Fittings are screwed to the outside of a tapered polypropylene ball bucket, whose 2 mm wall cannot hold a thread. Provide the threads from inside.

Datum: bucket axis and floor underside; angles anticlockwise from above.
- Outer wall radius is 92.3 mm at 90 mm height, widening upward at 11°. A step in the wall begins at 100 mm.
- Five 2.9 mm tapping screws enter square to the wall, at angle and height: -47°, 95; -39°, 84; -2°, 90; 14°, 90; 65°, 84. They reach 7 to 8 mm past the wall's inside.
- Each may be pulled with 20 N.
- Balls are dragged round below 78 mm, where nothing may protrude.
- A 150 mm disc must lift out past it.
- A hand reaches into the bucket from the top only, and one person fits the screws.
- 200 buckets a year.

Five loose nuts inside a deep bucket would be awkward to hold. One curved strip puts all five threads in place at once, and its first screw, at -47°, holds it while the other fittings go on.

The strip follows the wall's 11° taper, is 2 mm thick and spans 126°. It runs from 78 mm, above the moving balls, to 100 mm, just under the step. That curved, tapered form with bosses square to the wall is printed in PA12 powder without a mould.

Each boss is 7.5 mm in diameter and reaches 9 mm in from the wall, enough for 7 to 8 mm of thread in a 2.3 mm pilot hole. The lowest bosses still leave a radius of about 79 mm, so the 150 mm disc lifts past with some 4 mm to spare.

CAD program (FreeCAD, mm):

```python
"""Nut strip. Takes the screws of all that sits on the wall; the feed disc lifts out past it."""

import FreeCAD as App
import Part
from FreeCAD import Vector
from math import cos, radians, sin, tan

FLOOR_D = 148
TAPER = 11
WALL = 2
STEP_PITCH, STEP_COUNT, STEP_OUT = 51, 4, 0.8
STRIP_Z, STRIP_ARC, STRIP_BOSS = (78, 100), 126, 9  # the nut strip, above the balls that the disc drags round
STRIP_SCREW, SADDLE_SCREWS = (-47, 95), [(-39, 84), (65, 84)]  # azimuth and height on the wall
CONTROL_AZIMUTH = 8
CONTROL_SCREWS = [(-10, 90), (6, 90)]  # azimuth from CONTROL_AZIMUTH, and height
PILOT = {2.2: 1.75, 2.9: 2.3}


def polar(radius, angle):
    return radius * cos(radians(angle)), radius * sin(radians(angle))


def outline(points):
    """A face in the XZ plane from (radius, height) corners."""
    corners = [Vector(r, 0, z) for r, z in points]
    return Part.Face(Part.makePolygon([*corners, corners[0]]))


def wall_r(z):
    return FLOOR_D / 2 + z * tan(radians(TAPER)) + STEP_OUT * min(max(z, 0) // STEP_PITCH, STEP_COUNT)


def on_wall(azimuth, z):
    """The point on the bucket's wall, and the direction outward."""
    normal = Vector(*polar(cos(radians(TAPER)), azimuth), -sin(radians(TAPER)))
    return Vector(*polar(wall_r(z), azimuth), z), normal


def wall_line(out, bottom, top):
    """The wall between two heights within one step as (radius, height) corners, moved outward by out."""
    shift = out / cos(radians(TAPER))
    return [(wall_r(z) + shift, z) for z in (bottom, top)]


def wall_holes():
    """Azimuth and height of each screw that passes the wall."""
    return [STRIP_SCREW, *SADDLE_SCREWS, *((CONTROL_AZIMUTH + a, z) for a, z in CONTROL_SCREWS)]


band = outline([*wall_line(-2 * WALL, *STRIP_Z), *reversed(wall_line(-WALL, *STRIP_Z))])
band.rotate(Vector(0, 0, 0), Vector(0, 0, 1), CONTROL_AZIMUTH - STRIP_ARC / 2)
strip = band.revolve(Vector(0, 0, 0), Vector(0, 0, 1), STRIP_ARC)

bosses, bores = [], []
root = 1.5 * WALL  # the bosses start halfway through the strip
for hole in wall_holes():
    point, normal = on_wall(*hole)
    bosses.append(Part.makeCylinder(7.5 / 2, WALL + STRIP_BOSS - root, point - normal * root, -normal))
    bores.append(Part.makeCylinder(PILOT[2.9] / 2, WALL + STRIP_BOSS + 1, point, -normal))

strip = strip.multiFuse(bosses).removeSplitter()
strip = strip.cut(bores)

result = strip
Part.show(result)
```
